- Job: the removable end wall of a sheet-steel apron that houses a folding way cover. It also anchors the cover's end frame.
- Datum: the middle of the apron's lower edge. The apron's end is 750 mm wide and 95 mm high.
- Two M4 nuts in the apron's side lugs, 362 mm to each side and 34 mm up.
- Behind the panel lie the cover's 2 mm end frame and a mild steel bar, 12 mm high and 4.8 mm thick. The bar has two M4 threads, 322 mm to each side and 86 mm up, and pulls the frame against the panel.
- The lugs are welded, so their nuts may be 0.5 mm out.
- Loads: the cover's pull, and people who lean on the upper edge.
- Coolant mist; hands touch the edges.
- Quantity: 400 a year.

This wall comes off to free the way cover, so it is screwed, not welded. A flat plate would be too weak for people who lean on it, even with the steel bar behind its upper edge: 100 N inward at the middle would bend both by 23 mm over the 724 mm between the lug screws, and put 265 MPa into the bar, which yields at 235. So the upper edge has a 20 mm return flange, folded outward, which cuts the bend to about 1.3 mm and the stress in the bar to about 15 MPa. The flange's own edge bears about 90 MPa, and DC01 yields at 140 or more. The two upper holes end 2.6 mm from the fold, which would pull them out of round, so they are drilled after it. The flange's underside lies 7 mm above the middle of their screws, which leaves room for the key. An inward flange there would get in the way of the cover's frame, which must lie flat on the inside.

The plate is 1.9 mm DC01, 750 x 95 mm, flush with the apron all round; only the flange stands out, by 18 mm. The lower corners have a 2 mm radius and the flange's corners 10 mm, since people walk past them. All edges are brushed for the hands that touch them.

All four holes are 5.2 mm for M4 screws. That gives 0.6 mm of play to each side and takes up the error of the welded lugs. Laser cutting and one fold on a press brake need no special tool at this quantity, and powder coat protects the steel from mist.

The model, in FreeCAD:

```python
"""Apron panel. z = 0 lies 20 mm above its lower edge, and y runs inward from its outer face."""

import math
import FreeCAD as App
import Part
from FreeCAD import Vector

BACK = Vector(0, 1, 0)


def both(half):
    return (-half, half)


STOUT = 1.9
WIDE = {4: 5.2, 5: 6.5, 6: 7.6}  # where a screw pattern crosses bends or welds
APRON_HALF = 375
APRON_TOP = 75
APRON_FLOOR = -20
PANEL_FLANGE = 20  # stiffens the upper edge for people who lean on it
APRON_SIDE_SCREWS = [Vector(x, 0, 14) for x in both(362)]
APRON_TOP_SCREWS = [Vector(x, 0, 66) for x in both(322)]


def bent_section(x):
    """Section of the folded sheet, with an inside radius of one thickness."""
    tip = STOUT - PANEL_FLANGE
    bend_y, bend_z = -STOUT, APRON_TOP - 2 * STOUT  # centre of the bend

    def at(y, z):
        return Vector(x, y, z)

    def on_bend(radius):
        return at(bend_y + radius * math.sqrt(0.5), bend_z + radius * math.sqrt(0.5))

    edges = [
        Part.LineSegment(at(STOUT, APRON_FLOOR), at(STOUT, bend_z)),
        Part.Arc(at(STOUT, bend_z), on_bend(2 * STOUT), at(bend_y, APRON_TOP)),
        Part.LineSegment(at(bend_y, APRON_TOP), at(tip, APRON_TOP)),
        Part.LineSegment(at(tip, APRON_TOP), at(tip, APRON_TOP - STOUT)),
        Part.LineSegment(at(tip, APRON_TOP - STOUT), at(bend_y, APRON_TOP - STOUT)),
        Part.Arc(at(bend_y, APRON_TOP - STOUT), on_bend(STOUT), at(0, bend_z)),
        Part.LineSegment(at(0, bend_z), at(0, APRON_FLOOR)),
        Part.LineSegment(at(0, APRON_FLOOR), at(STOUT, APRON_FLOOR)),
    ]
    return Part.Face(Part.Wire([e.toShape() for e in edges]))


def end_edges(shape):
    """Edges whose centres lie at the panel's two ends."""
    return [e for e in shape.Edges if abs(abs(e.CenterOfMass.x) - APRON_HALF) < 0.01]


panel = bent_section(-APRON_HALF).extrude(Vector(2 * APRON_HALF, 0, 0))

# lower corners
corners = [e for e in end_edges(panel) if abs(e.CenterOfMass.z - APRON_FLOOR) < 0.01]
panel = panel.makeFillet(2, corners)

# the flange's corners, which stand out toward people
corners = [e for e in end_edges(panel) if abs(e.CenterOfMass.y - (STOUT - PANEL_FLANGE)) < 0.01]
panel = panel.makeFillet(10, corners)

# the upper two are drilled after the fold
for point in APRON_SIDE_SCREWS + APRON_TOP_SCREWS:
    panel = panel.cut(Part.makeCylinder(WIDE[4] / 2, STOUT + 2, point - BACK, BACK))

result = panel
Part.show(result)
```
